This bar closes the top of a robot's base frame, at the front and again at the rear: two a year.

Measure x from its middle. At each end it lies on a post, 40 mm along x and 20 mm deep, centred at x = ±365. Each post has two M5 threads, 16 mm deep, at x = ±355 and ±375. The bar's top must be 20 mm above the posts.

Four beams, 20 mm wide, cross over it at x = ±262 and ±335. Each is held by an M5 screw that reaches 5 mm below the bar's top face. Their places may shift a little at assembly.

When the robot leans, one bar may carry 740 N, half on each side. It is used indoors, and hands touch its ends.

Beams that may shift call for a slot rather than fixed threads, so the bar is 20 x 20 slotted profile in 6063-T6, sawn to 770 mm, flush with the posts' outer sides. Hammer nuts in its top slot take the beams' screws.

If a whole side's 370 N comes on the inner beam, 83 mm from the post's edge, the moment is 31 N m. On a section modulus of about 750 mm3 that is 41 MPa, well within the alloy.

Four cross holes at x = ±355 and ±375 line up with the posts' threads. Their counterbores are 10 mm wide and go 6 mm down, to the slot's floor, so the heads bear on solid metal rather than on the slot's thin lips. An M5 x 25 then has 11 mm in the post.

Sawing leaves sharp edges, and hands touch the bar's ends. So all edges of both ends, those of the slots too, are broken by 0.3 mm with a file after sawing, before the bar is fitted. The bar stays 770 mm long.

CAD program (build123d, mm):

```python
"""Base top rail."""

from build123d import *

UP = Vector(0, 0, 1)
RIGHT = Vector(1, 0, 0)
BACK = Vector(0, 1, 0)
BOTH = (-1, 1)
PITCH = {2: 0.4, 2.5: 0.45, 3: 0.5, 4: 0.7, 5: 0.8, 6: 1.0}
CLEAR = {2.5: 2.9, 3: 3.4, 4: 4.5, 5: 5.5, 6: 6.6}
COUNTERBORE = {3: 6.5, 4: 8, 5: 10}
CELL, SLOT_W, LIP, CAVITY_W, CAVITY_D, SLOT_D, SLOT_FLOOR, CORE_D = 20, 6.2, 1.8, 11, 3.4, 6, 5.8, 4.2
END_TAP = 16
EDGE_BREAK = 0.3  # on all edges of both sawn ends, filed after sawing; it isn't drawn
BASE_W = 770
BASE_POST_X = BASE_W / 2 - CELL
MACHINED = []


def facing(x, y, z, normal=UP, across=None):
    """A plane at a point. Holes go into it, against its normal; across is its x."""
    return Plane((x, y, z), x_dir=across or (BACK if abs(normal.X) > 0.9 else RIGHT), z_dir=normal)


def spots(plane, points):
    return [plane.location * Pos(*point) for point in points]


def post(plane, d, h, points=((0, 0),), mode=Mode.ADD):
    """Round bosses standing on a plane; a negative height goes into it."""
    with Locations(*spots(plane, points)):
        Cylinder(d / 2, abs(h), align=(Align.CENTER, Align.CENTER, Align.MIN if h > 0 else Align.MAX), mode=mode)


def pocket(plane, d, depth, points=((0, 0),)):
    post(plane, d, -depth, points, Mode.SUBTRACT)


def drilled(plane, d, depth, points=((0, 0),), **more):
    pocket(plane, more.get("ream", d), depth, points)
    MACHINED.extend(dict(at=spot.position, along=-plane.z_dir, d=d, depth=depth, **more) for spot in spots(plane, points))


def tapped(plane, m, depth, points=((0, 0),), through=False):
    """Metric threads at their major diameter; a blind one has three pitches of core hole below it."""
    pocket(plane, m, depth, points)
    drilled(plane, round(m - PITCH[m], 2), depth + (0 if through else 3 * PITCH[m]), points, tap=m, tap_depth=depth, through=through)


def counterbored(plane, m, depth, sink, points=((0, 0),)):
    drilled(plane, COUNTERBORE[m], sink, points, flat=True)
    drilled(plane, CLEAR[m], depth, points, through=True)


def outline(points, r=0):
    """A polygon, its corners rounded."""
    with BuildSketch() as sketch:
        with BuildLine():
            Polyline(*points, close=True)
        make_face()
        if r:
            fillet(sketch.vertices(), r)
    return sketch.sketch if sketch.sketch.faces()[0].normal_at().Z > 0 else outline(points[::-1], r)


def slab(plane, sketch, thickness, mode=Mode.ADD):
    extrude(plane * sketch, amount=thickness, dir=plane.z_dir, mode=mode)


def profile_section(w, h):
    """Outline and voids of a slotted profile, as points."""
    half_slot = [(SLOT_W / 2, 0), (SLOT_W / 2, LIP), (CAVITY_W / 2, LIP), (CAVITY_W / 2, CAVITY_D), (SLOT_FLOOR / 2, SLOT_D)]
    slot = [(-u, v) for u, v in half_slot] + half_slot[::-1]
    middles = lambda size: [CELL * k - (size - CELL) / 2 for k in range(size // CELL)]
    edge = []
    for (c, s), wide, out in zip(((1, 0), (0, 1), (-1, 0), (0, -1)), (w, h, w, h), (h, w, h, w)):
        side = [(1 - wide / 2, 0), *((m + u, v) for m in middles(wide) for u, v in slot), (wide / 2 - 1, 0)]
        edge += [(c * u - s * (v - out / 2), s * u + c * (v - out / 2)) for u, v in side]
    if w == h:
        quarter = [(18.2, 2.7), (16.2, 2.7), (12.9, 6), (6, 6), (6, 12.9), (2.7, 16.2), (2.7, 18.2)] * (w > CELL)
    else:
        quarter = [(6, 2.9), (2.7, 6.2), (2.7, 8.2)] if w > h else [(8.2, 2.7), (6.2, 2.7), (2.9, 6)]
    upper = quarter + [(-u, v) for u, v in quarter[::-1]]
    return edge, upper + [(u, -v) for u, v in upper[::-1]], [(u, v) for u in middles(w) for v in middles(h)]


def profile(axis, w, h, start, end, taps=(0, 0)):
    """A length of profile along an axis; taps: M5 in the cores at its start and at its end."""
    plane = {"X": Plane.YZ, "Y": Plane.ZX, "Z": Plane.XY}[axis]
    edge, void, cores = profile_section(w, h)
    section = outline(edge) - outline(void) if void else outline(edge)
    slab(plane.offset(start), section, end - start)
    pocket(plane.offset(end), CORE_D, end - start, cores)
    for tap, face in zip(taps, (-plane.offset(start), plane.offset(end))):
        if tap:
            tapped(face, 5, END_TAP, cores)


def cross_hole(x, y, z, normal, through=CELL, sink=SLOT_D, both=False):
    """For an M5 screw that sinks into a slot at that point; both: counterbored from either side."""
    counterbored(facing(x, y, z, normal), 5, through, sink)
    if both:
        drilled(facing(*(Vector(x, y, z) - normal * through), -normal), COUNTERBORE[5], sink, flat=True)


with BuildPart() as piece:
    profile("X", 20, 20, -BASE_W / 2, BASE_W / 2)
    for x in (side * BASE_POST_X + 10 * k for side in BOTH for k in BOTH):
        cross_hole(x, 0, 10, UP)

result = piece.part
```
